This closes a console and carries its three pulse generators. Datum: the console's middle, x right, y rear. The box is 250 x 259 outside, with flat rims 15 mm wide all round and M4 threads in them at (±107.5, ±122) and (±117.5, 0). It is a welded box, so expect those threads to wander by a few tenths.

The generators hang below at y = 52, -15 and -82. Each shows a front of 75 x 36 and is held by four M3 screws from above, on 63.5 x 48. Beside each, at x = ±58, sits a test socket with a 5 mm threaded neck.

A post, 25.4 wide and 12.7 deep with 2.4 corners, rises at the rear, its front face at y = 120. The lid has to lift off with the post in place. Students' hands rest on it, and the console below holds 230 V wiring, so the lid must be earthed: the earth lead ends on an M4 stud under the lid at (-101, 25). A second M4 stud, at (-101, 86), holds the clip for the cables to the generators. 100 a year.

Because the box has rims, the lid can be a flat plate: DC01, 1.21 mm, laser-cut and powder coated, with no bends.

The program draws the sheet alone, and as drawn it has no earth. Before coating, two M4 x 10 studs must be welded to its underside, at (-101, 25) and (-101, 86), and masked, so that the earth lead meets bare metal. The lid's screws can't replace the earth stud, because their heads bear on powder.

It measures 247 x 256 mm, 1.5 mm inside the box on every side, so its edge doesn't stand past a wall that welding has pulled. For the same reason the M4 screws get 5 mm holes.

The notch for the post is 26.4 mm wide and open to the rear, with 0.5 mm of air at the front and sides. The lid therefore lifts straight up past the post.

Three windows of 75 x 36 mm lie 67 mm apart and leave 31 mm of sheet between them. The generators' screws go through 3.4 mm holes in front of and behind each window, their centres 6 mm from its edge. The sockets' 5.4 mm holes stand 20.5 mm outside the windows, which leaves room for their nuts below.

CAD program (CadQuery, mm):

```python
"""Lid."""

import cadquery as cq

SHEET = 1.21
TUB_W = 250
TUB_D = 259
LID_INSET, LID_R = 1.5, 1
LID_SCREW_IN, LID_SCREW_X, LID_HOLE = 7.5, 107.5, 5  # the holes take up the scatter of the welded rims
CLEAR = {2: 2.6, 3: 3.4, 5: 5.5}  # clearance holes
CORNER_SCREWS = [(sx * LID_SCREW_X, sy * (TUB_D / 2 - LID_SCREW_IN)) for sx in (-1, 1) for sy in (-1, 1)]
LID_SCREWS = CORNER_SCREWS + [(sx * (TUB_W / 2 - LID_SCREW_IN), 0) for sx in (-1, 1)]
GEN_MIDDLE_Y, GEN_PITCH = -15, 67
GEN_Y = [GEN_MIDDLE_Y + k * GEN_PITCH for k in (1, 0, -1)]
WINDOW = (75, 36)
GEN_HOLES = (63.5, 48)
TEST_X = 58
TEST_HOLE = 5.4
TUBE_W = 25.4
TUBE_H = 12.7
TUBE_R = 2.4
POST_FRONT, POST_PLAY = 120, 0.5

thick = SHEET

post = (
    cq.Workplane("XY")
    .center(0, POST_FRONT - POST_PLAY + TUBE_H / 2)
    .rect(TUBE_W + 2 * POST_PLAY, TUBE_H)
    .extrude(thick)
    .edges("|Z")
    .fillet(TUBE_R)
)

result = (
    cq.Workplane("XY")
    .rect(TUB_W - 2 * LID_INSET, TUB_D - 2 * LID_INSET)
    .extrude(thick)
    .edges("|Z")
    .fillet(LID_R)
    .cut(post)
    .faces(">Z")
    .workplane(origin=(0, 0, 0))
    .pushPoints(LID_SCREWS)
    .hole(LID_HOLE)
    .pushPoints([(0, y) for y in GEN_Y])
    .rect(*WINDOW)
    .cutThruAll()
    .pushPoints([(sx * GEN_HOLES[0] / 2, y + sy * GEN_HOLES[1] / 2) for y in GEN_Y for sx in (-1, 1) for sy in (-1, 1)])
    .hole(CLEAR[3])
    .pushPoints([(sx * TEST_X, y) for y in GEN_Y for sx in (-1, 1)])
    .hole(TEST_HOLE)
)
```
